A lift frame rises 60 mm and must stay upright. Two identical rods hang from its 10 mm steel plate and slide in fixed bronze bushes.

Heights are measured down from the plate's underside with the lift lowered. Each bush has a 25.1 mm bore and reaches from 6 to 86 mm. The chassis floor is at 155 mm. The plate has a spot face 1 mm deep round each hole. One hole is 16 mm and locates its rod. The other is 17 mm, so that its rod can settle in line with its bush before it is tightened from above.

Side load at the plate: up to 1.2 kN on a rod, from turning and braking the rack. No lubrication in service. 400 rods a year.

I start from ground, hardened 25 mm shaft, so the running surface is bought finished and only the ends are turned.

The length of 150 mm below the shoulder follows from both ends of the travel. Raised, the rod still passes 3 mm through the bush, so all 80 mm guide it. Lowered, it stops 6 mm above the floor.

Raised, the plate is 66 mm above the bush: 1,200 N × 66 mm = 79 Nm, or 52 MPa in a 25 mm rod.

The top has a 15.98 mm spigot, 8.5 mm long. It ends 0.5 mm below the plate's top, so an M10 screw with a thick washer clamps the plate and draws the shoulder square against the spot face. The same spigot floats in the 17 mm hole, so one part serves both places.

Turning leaves a radius in the corner under the spigot, so I draw it, as 0.4 mm at most. With 0.01 mm of play per side, this radius would ride on the sharp edge of the 16 mm hole and hold the shoulder 0.3 mm off its spot face. I therefore ask the plate's designer for a 0.5 mm chamfer on both holes, in their spot faces. The radius reaches at most 0.4 mm past a hole's wall, even where the spigot touches it, and so clears the chamfer. Without the chamfers the shoulder of the rod in the 16 mm hole doesn't seat, so the plate needs them before the rods are fitted.

The model, in CadQuery:

```python
"""Guide rod, upright, with its shoulder at z = 0, which is 1 mm above the plate's underside. A screw draws the shoulder square against the spot face. In the 16 mm hole the spigot locates the rod; in the 17 mm hole the rod is tightened once it has found its bush."""

import cadquery as cq

RUN_PLAY = 0.04
FRAME_T = 10
GUIDE_D = 25
GUIDE_L = 150
GUIDE_SPIGOT = 16
SPIGOT_FILLET = 0.4  # at most, to clear the 0.5 chamfer that both of the plate's holes need
GUIDE_SEAT = (28, 1)
ROD_TAP = 26
TAP_PITCH = {3: 0.5, 4: 0.7, 5: 0.8, 6: 1, 8: 1.25, 10: 1.5}
LEAD_IN = 0.5


def blind_thread(size, depth):
    """The room of a tapped hole under z = 0, with its core hole four pitches deeper."""
    pitch = TAP_PITCH[size]
    core, floor = (size - pitch) / 2, depth + 4 * pitch
    return turned([(0, 0), (size / 2, 0), (size / 2, -depth), (core, -depth), (core, 0.6 * core - floor), (0, -floor)])


def turned(outline):
    """A round piece from its half section (radius, z)."""
    return cq.Workplane("XZ").polyline(outline).close().revolve(360, (0, 0), (0, 1))


SPIGOT_L = FRAME_T - GUIDE_SEAT[1] - 0.5

result = (
    cq.Workplane("XY")
    .circle(GUIDE_D / 2)
    .extrude(-GUIDE_L)
    .faces("<Z")
    .edges()
    .chamfer(1)
    .union(cq.Workplane("XY").circle((GUIDE_SPIGOT - RUN_PLAY / 2) / 2).extrude(SPIGOT_L))
    .faces(">Z")
    .edges()
    .chamfer(LEAD_IN)
    .edges("%CIRCLE")
    .filter(lambda e: abs(e.Center().z) < 0.01 and e.radius() < GUIDE_SPIGOT / 2)
    .fillet(SPIGOT_FILLET)
    .cut(blind_thread(10, ROD_TAP).translate((0, 0, SPIGOT_L)))
)
```
